Customers kick the rear emergency stop of our warehouse robot, so the button needs its own support from the floor plate. Design that support.

Take the button's axis as datum, seen from outside, with the support's front face as zero depth. The steel floor plate's top lies 105 mm below the axis. It has a round castor opening of 72 mm radius, centred 44 mm to the right and 59 mm behind the front face; keep at least 5 mm of plate between your foot and its edge.

The button needs a 22.3 mm hole. Its thread reaches 13 mm behind its flange, the nut is 6 mm thick, and a 2 mm cup floor is clamped in between. The contact block behind is 30 mm square. Load: 1 kN along the axis, at the button. Dry indoor use, 300 a year.

The kick bends the foot over 105 mm, while the button's thread allows little thickness at the top. Thread less nut and cup leaves 13 - 6 - 2 = 5 mm, so the seat is 4 mm.

I cut the post from 12.7 mm S355 plate by laser and mill only the seat thin. The leg is 28 mm wide: 105 N m on it gives 140 MPa. Plate of 7.94 mm would reach 357 MPa, its yield. At the step to the seat, 1,000 N x 18 mm on 38 x 4 mm gives 178 MPa.

The leg stands to the left, from 20 to 48 mm off the axis, which leaves 7 mm of floor plate beside the castor's opening for the weld. The milled recess starts 18 mm from the axis and runs out at the free end, so it clears the contact block by 3 mm. A 20 mm radius rounds the outer top corner.

CAD program (CadQuery, mm):

```python
"""Rear stop post."""

import math
import cadquery as cq

PLATE_T = 7.94
HEAVY_T = 12.7
BASE_Z = 28
BASE_TOP = BASE_Z + PLATE_T
BUTTON_Z = 141
BUTTON_HOLE = 22.3
STOP_ARM, STOP_LEG, STOP_SEAT, STOP_SEAT_T = 38, 28, 18, 4  # a stop button's post: arm, leg, and half the length and the thickness of its seat
REAR_REACH = -20
reach = REAR_REACH

way, foot, half = math.copysign(1, reach), BASE_TOP - BUTTON_Z, STOP_ARM / 2
tip, back = -way * STOP_SEAT, reach + way * STOP_LEG
post = (
    cq.Workplane("XY")
    .polyline([(tip, half), (tip, -half), (reach, -half), (reach, foot), (back, foot), (back, half)])
    .close()
    .extrude(-HEAVY_T)
)
for (x, y), r in (((back, half), 20), ((reach, -half), 8), ((tip, half), 5), ((tip, -half), 5)):
    post = post.edges(cq.selectors.NearestToPointSelector((x, y, -HEAVY_T / 2))).fillet(r)
post = post.faces(">Z").workplane(origin=(0, 0, 0)).hole(BUTTON_HOLE)

# room for the button's nut and contacts
room = (
    cq.Workplane("XY", origin=(way * STOP_SEAT - way * STOP_ARM, 0, -STOP_SEAT_T))
    .rect(2 * STOP_ARM, 2 * STOP_ARM)
    .extrude(-HEAVY_T)
)

result = post.cut(room)
```
